- Left end wall of a floor-standing wooden chest with 25 drawers. Datums: floor, front edge, inner face.
- The case is 372 mm deep. The top's underside lies 652 up. At this end it has five mortises, 34.2 x 10 and 15.5 deep, starting at the inner face's plane.
- The bottom and four shelves each end in five fingers, 34 wide, 9.8 thick, 15 long, centred 45.1, 128.9, 260.9, 392.9 and 524.9 up.
- Fingers and the top's mortises are centred 54, 120, 186, 252 and 318 behind the front.
- 9 mm back boards start 350 behind the front and reach 4 past the inner face.
- Two base rails, 45 deep and 50 high, butt on the inner face, flush with the front and rear edges. From 28 up they are rebated to 12 deep, to carry the bottom.
- 5 mm dowels enter from outside: 14 up, 19 and 35 from front and rear, into the rails; and 660 up, 48 from each.
- Nailed metal caps cover the outer corners.
- Lifting the loaded chest puts 900 N on this end.
- No joint may show outside.
- Heated rooms; 40 a year.

At this end the shelves' heights depend on this board alone, so all its mortises are routed in one set-up. It is an edge-glued cedar panel with upright grain, so it swells in depth together with the shelves.

It is 22 mm thick. The mortises are 15.5 deep and leave 6.5 mm of unbroken wood outside. They measure 34.2 x 10, which gives the fingers 0.2 mm for glue, and ears at their corners let a round cutter leave the end walls flat. Each shelf's five fingers offer 5 x 2 x 14 x 9.8 = 1,370 mm² of good glue face, 2.7 kN at 2 MPa against 900 N.

Five fingers on the upper end enter the top. They are 9.8 thick and flush with the inner face, so the panel's thickness doesn't alter the fit. Their tips have a 1 mm lead-in.

A groove 10 wide and 6.5 deep takes the back boards with room to swell. Dowel holes and 1 mm nail pilots are drilled in a jig. The outer upright edges are rounded 2 mm.

CAD program (FreeCAD, mm):

```python
"""Left side. x runs up from the floor; the inner face is z = 0."""

import FreeCAD as App
import Part
from FreeCAD import Vector

TALL_ROWS = 4
TALL_H, LOW_H = 112, 74
BOARD_T, SHELF_T = 22, 20
DEPTH = 372
BASE_H = 50
EDGE_R = 2
ROW_PITCH = TALL_H + SHELF_T
SIDE_H = BASE_H + LOW_H + TALL_ROWS * ROW_PITCH
HEIGHT = SIDE_H + BOARD_T


def spaced(count, pitch, middle=0):
    return [middle + (i - (count - 1) / 2) * pitch for i in range(count)]


FLOOR_Z = [BASE_H + LOW_H + SHELF_T + i * ROW_PITCH for i in range(TALL_ROWS)]
SHELF_Z = [z - SHELF_T for z in FLOOR_Z]
GLUE_PLAY, END_PLAY, LEAD_IN, CUTTER_R, EAR_R = 0.2, 0.5, 1, 4, 3
FINGERS, FINGER_PITCH, FINGER_W, FINGER_L, MORTISE_W = 5, 66, 34, 15, 10  # blind fingers: sides into the top, shelves and bottom into the sides
TONGUE_L = 6
RAIL_LIP = 12
DOWEL_D = 5
FINGER_DOWEL, RAIL_DOWELS = (48, SIDE_H + 8), [(19, 14), (35, 14)]  # (in, up): under the caps, through the end fingers and into the rails
BACK_T = 9
BACK_GROOVE_W = 10
GROOVE_DEEP = TONGUE_L + END_PLAY
FINGER_T, MORTISE_L, MORTISE_DEEP = MORTISE_W - GLUE_PLAY, FINGER_W + GLUE_PLAY, FINGER_L + END_PLAY
INNER_D = DEPTH - RAIL_LIP - BACK_GROOVE_W
BACK_GROOVE_Y = INNER_D + BACK_T / 2
FINGER_Y, MORTISE_Z = spaced(FINGERS, FINGER_PITCH, DEPTH / 2), [BASE_H - FINGER_T / 2, *[z + FINGER_T / 2 for z in SHELF_Z]]
NAIL_IN = 10
CAP_NAILS = [(NAIL_IN, NAIL_IN), *[p for s in (33, 55) for p in ((s, NAIL_IN), (NAIL_IN, s))]]
FOOT_NAILS = [*[(u, v) for u in (NAIL_IN, 50) for v in (NAIL_IN, 33)], (30, 22), (NAIL_IN, 71)]
PILOT_D, PILOT_DEEP = 1, 8

# (up, in) from the corners; the cap nails nearest the top go into the top board
SIDE_NAILS = [(v, u) for u, v in FOOT_NAILS] + [(HEIGHT - v, u) for u, v in CAP_NAILS if v > BOARD_T]
FACE_PILOTS = [(x, y) for x, u in SIDE_NAILS for y in (u, DEPTH - u)]
EDGE_PILOTS = [(x, BOARD_T - u) for x, u in SIDE_NAILS if u < BOARD_T]
SIDE_DOWELS = [(x, y) for edge, x in (FINGER_DOWEL, *RAIL_DOWELS) for y in (edge, DEPTH - edge)]


def mortises(places):
    """Along y. The cutter runs out into ears at the corners, which leaves the end walls flat."""
    w, end = MORTISE_W / 2, MORTISE_L / 2
    mid, root = end - EAR_R, end - 2 * EAR_R
    ears = [
        (Vector(w, root, 0), Vector(w + EAR_R, mid, 0), Vector(w, end, 0)),
        (Vector(-w, end, 0), Vector(-w - EAR_R, mid, 0), Vector(-w, root, 0)),
        (Vector(-w, -root, 0), Vector(-w - EAR_R, -mid, 0), Vector(-w, -end, 0)),
        (Vector(w, -end, 0), Vector(w + EAR_R, -mid, 0), Vector(w, -root, 0)),
    ]
    edges = []
    for i, ear in enumerate(ears):
        edges.append(Part.Arc(*ear).toShape())
        edges.append(Part.LineSegment(ear[2], ears[(i + 1) % 4][0]).toShape())
    mortise = Part.Face(Part.Wire(edges)).extrude(Vector(0, 0, MORTISE_DEEP))
    return [mortise.translated(Vector(x, y, 0)) for x, y in places]


def fingered_board(length, front, rear, thick):
    """From x = 0 to its shoulder. The fingers lie flush with z = 0, with a lead-in at their tips and a relief at their roots."""
    fingers = [
        Part.makeBox(FINGER_L, FINGER_W, FINGER_T, Vector(length, y - FINGER_W / 2, 0))
        for y in FINGER_Y
    ]
    reliefs = [
        Part.makeCylinder(CUTTER_R, FINGER_T + END_PLAY, Vector(length, root, 0))
        for y in FINGER_Y
        for root in spaced(2, FINGER_W + 2 * CUTTER_R, y)
    ]
    board = Part.makeBox(length, rear - front, thick, Vector(0, front, 0))
    board = board.fuse(fingers).removeSplitter()
    tips = [
        e for e in board.Edges
        if e.CenterOfMass.x > length + FINGER_L - 0.01 and e.CenterOfMass.z > 0.01
    ]
    return board.makeChamfer(LEAD_IN, tips).cut(reliefs)


side = fingered_board(SIDE_H, 0, DEPTH, BOARD_T)
long_edges = [
    e for e in side.Edges
    if e.BoundBox.ZMin > BOARD_T - 0.01 and e.BoundBox.XLength > 1
]
side = side.makeFillet(EDGE_R, long_edges)
side = side.cut(mortises([(x, y) for x in MORTISE_Z for y in FINGER_Y]))

back_groove = Part.makeBox(
    SIDE_H, BACK_GROOVE_W, GROOVE_DEEP, Vector(0, BACK_GROOVE_Y - BACK_GROOVE_W / 2, 0)
)
side = side.cut(back_groove)

dowels = [Part.makeCylinder(DOWEL_D / 2, BOARD_T, Vector(x, y, 0)) for x, y in SIDE_DOWELS]
side = side.cut(dowels)

face_pilots = [
    Part.makeCylinder(PILOT_D / 2, PILOT_DEEP, Vector(x, y, BOARD_T), Vector(0, 0, -1))
    for x, y in FACE_PILOTS
]
front_pilots = [
    Part.makeCylinder(PILOT_D / 2, PILOT_DEEP, Vector(x, 0, z), Vector(0, 1, 0))
    for x, z in EDGE_PILOTS
]
rear_pilots = [
    Part.makeCylinder(PILOT_D / 2, PILOT_DEEP, Vector(x, DEPTH, z), Vector(0, -1, 0))
    for x, z in EDGE_PILOTS
]
side = side.cut(face_pilots + front_pilots + rear_pilots)

result = side
Part.show(result)
```
